Two of these, 86 mm apart, form the flanks of a robot's telescopic boom. A tube 80 mm high slides between them, its centreline 9 mm below the pivot's.

From the pivot, x toward the mouth and z up, in mm:
- pivot bush, 23 mm outside, pressed in
- lift pin, 12 mm, at (188, 44); up to 1,250 N a side
- M5 cross rods at (613, 46), (516, 46), (379, 46), (339, 46), (−32, −46) and (40, −9)
- M4 slide studs at x 178, 246, 388, 566 and 635, z −9
- top and bottom covers, M3 screws at x −36, 120, 230, 340, 450, 555, 645 and 676
- rear cover at x −48, M3 screws at z ±25
- the tube's lower bearing pad ends at x 688

Beyond the lift pin the load bends the pair with 190 N m. 200 a year.

Strength doesn't set this plate. At the lift pin the pair sees only about 7 MPa in bending, and the pin presses with 1,250 N on 12 × 6 mm, 17 MPa. The screws set it.

The covers screw straight into its edges, which saves corner bars. A thickness of 6 mm leaves 1.5 mm on each side of an M3 thread. The depth of 128 mm lets the threads run 9 mm in from the edge and stay 6 mm clear of the cross rods' holes.

The length is 736 mm, from the rear cover to the end of the tube's pad. The outline and holes are laser-cut in 6061. The bores for bush and pin are reamed and the edges tapped in a jig, so that left and right match. The bush's bore has a lead-in at both faces. Four 8.2 mm holes near the top edge and three more 4.5 mm holes on the slides' line are spare.

The part in build123d (millimetres):

```python
"""Boom side, lying flat with the pivot's axis at x = y = 0: x runs toward the mouth, y is the brief's z, and z runs through the thickness."""

from functools import cache
from build123d import *

CLEAR = {3: 3.4, 4: 4.5, 5: 5.5, 6: 6.6, 8: 9}
LEAD_IN = 0.5
BOOM_X = (-48, 688)
BOOM_DEPTH = 128
SIDE_T = 6
BUSH_D = 23
SPACER_AT = [(613, 46), (516, 46), (379, 46), (339, 46), (-32, -46)]
SPARE_HOLES, SLIDE_HOLE_X = [(x, 46) for x in (84, 164, 245, 300)], (369, 547, 616)
COVER_SCREW_X = (-36, 120, 230, 340, 450, 555, 645, 676)
LIFT_PIN = (188, 44)
EYE_D = 12
REACH_ANCHOR_X = 40
STAGE_Z = -9
SLIDE_STUD_X = (178, 246, 388, 566, 635)
X, Y, Z = Vector(1, 0, 0), Vector(0, 1, 0), Vector(0, 0, 1)
BASE = (Align.CENTER, Align.CENTER, Align.MIN)
SIDES = (-1, 1)


def level(points, z):
    return [(x, y, z) for x, y in points]


def holes(points, way, d, depth):
    """Round holes that start at the points and run along way."""
    with Locations(*[Location(Plane(p, z_dir=way)) for p in points]):
        Cylinder(d / 2, depth, align=BASE, mode=Mode.SUBTRACT)


def chamfered_hole(at, way, d, depth):
    holes([at], way, d, depth)
    with Locations(Location(Plane(at, z_dir=way))):
        Cone(d / 2 + LEAD_IN, d / 2, LEAD_IN, align=BASE, mode=Mode.SUBTRACT)


def guided_bore(d, z0, z1):
    """A bore along z with a lead-in at both ends."""
    chamfered_hole((0, 0, z0), Z, d, z1 - z0)
    chamfered_hole((0, 0, z1), -Z, d, z1 - z0)


def block(x, y, z, mode=Mode.ADD):
    """A box between the given limits."""
    with Locations((sum(x) / 2, sum(y) / 2, sum(z) / 2)):
        Box(abs(x[1] - x[0]), abs(y[1] - y[0]), abs(z[1] - z[0]), mode=mode)


def about(size):
    return -size / 2, size / 2


BOOM_SPACERS = SPACER_AT + [(REACH_ANCHOR_X, STAGE_Z)]
BOOM_END_SCREW_Z = (-25, 25)


@cache
def make_boom_side():
    with BuildPart() as side:
        block(BOOM_X, about(BOOM_DEPTH), (0, SIDE_T))
        guided_bore(BUSH_D, 0, SIDE_T)
        holes(level([LIFT_PIN], 0), Z, EYE_D, SIDE_T)
        holes(level(SPARE_HOLES, 0), Z, 8.2, SIDE_T)
        holes(level(BOOM_SPACERS, 0), Z, CLEAR[5], SIDE_T)
        holes([(x, STAGE_Z, 0) for x in SLIDE_STUD_X + SLIDE_HOLE_X], Z, CLEAR[4], SIDE_T)
        for s in SIDES:
            holes([(x, s * BOOM_DEPTH / 2, SIDE_T / 2) for x in COVER_SCREW_X], -s * Y, 3, 9)
        holes([(BOOM_X[0], z, SIDE_T / 2) for z in BOOM_END_SCREW_Z], X, 3, 9)
    return side.part


result = make_boom_side()
```
